- Joins four parallel copper bars in a 480 V switchboard, so that their short-circuit forces cancel instead of bending the 50 mm insulators behind them.
- The bars are one neutral and three phases, each 101.6 mm wide, with their front faces flush. Their centrelines lie at 0, 152.4, 304.8 and 457.2 mm.
- On each centreline an M10 bolt passes through an 11 mm hole in the bar into the insulator.
- At 105 kA peak, a phase pushes along the row with up to 5.4 kN at each support. The three phase forces sum to nearly nothing.
- Between phases, 50.8 mm over surfaces is required.
- In one of its places it passes through barriers midway between the bars, by openings of 41.1 x 15.7 mm with corners rounded to 3.5 mm.
- The bars run up to 65 K above a dry room.
- 3000 a year, three per switchboard.

The forces run along the row, so a straight insulating bar in tension or compression is enough. I saw it from 38.1 x 12.7 mm GPO-3 flat bar and drill it in a jig. The laminate insulates, and stands the heat of the bars.

The weakest section is at a hole: 5400 N / ((38.1 - 10.2) x 12.7) = 15 MPa. An M10 bolt presses on the hole with 5400 / (10 x 12.7) = 43 MPa.

The holes are 10.2 mm, closer than the 11 mm holes in the copper. The tie therefore takes up the force after 0.2 mm of play, before the insulators bend far.

At 558.8 mm long, it ends flush with the outer edges of the outer bars. Between neighbouring bars it carries no metal, which keeps the full 50.8 mm of surface. The section passes the barrier openings with 1.5 mm to spare on each side and 0.7 mm at their rounded corners, so one part serves all three places.

CAD program (OpenSCAD, mm):

```openscad
// Bus tie. Joins the four buses or the four supply risers, so that their fault forces, 5.4 kN a support at 50 kA, cancel and don't bend the insulators.
// y counts from the tie's middle, 228.6 mm from the neutral's centreline, and z from the face that lies on the copper.

$fn = 96;

PITCH = 38.1;
BAR_W = 101.6;
BUS_PITCH = 4 * PITCH;
BRACE_T = 12.7;
TIE_HOLE = 10.2;
eps = 0.01;

difference() {
    translate([-PITCH / 2, -(3 * BUS_PITCH + BAR_W) / 2, 0])
        cube([PITCH, 3 * BUS_PITCH + BAR_W, BRACE_T]);
    for (i = [0:3])
        translate([0, (i - 1.5) * BUS_PITCH, -eps])
            cylinder(d = TIE_HOLE, h = BRACE_T + 2 * eps);
}
```
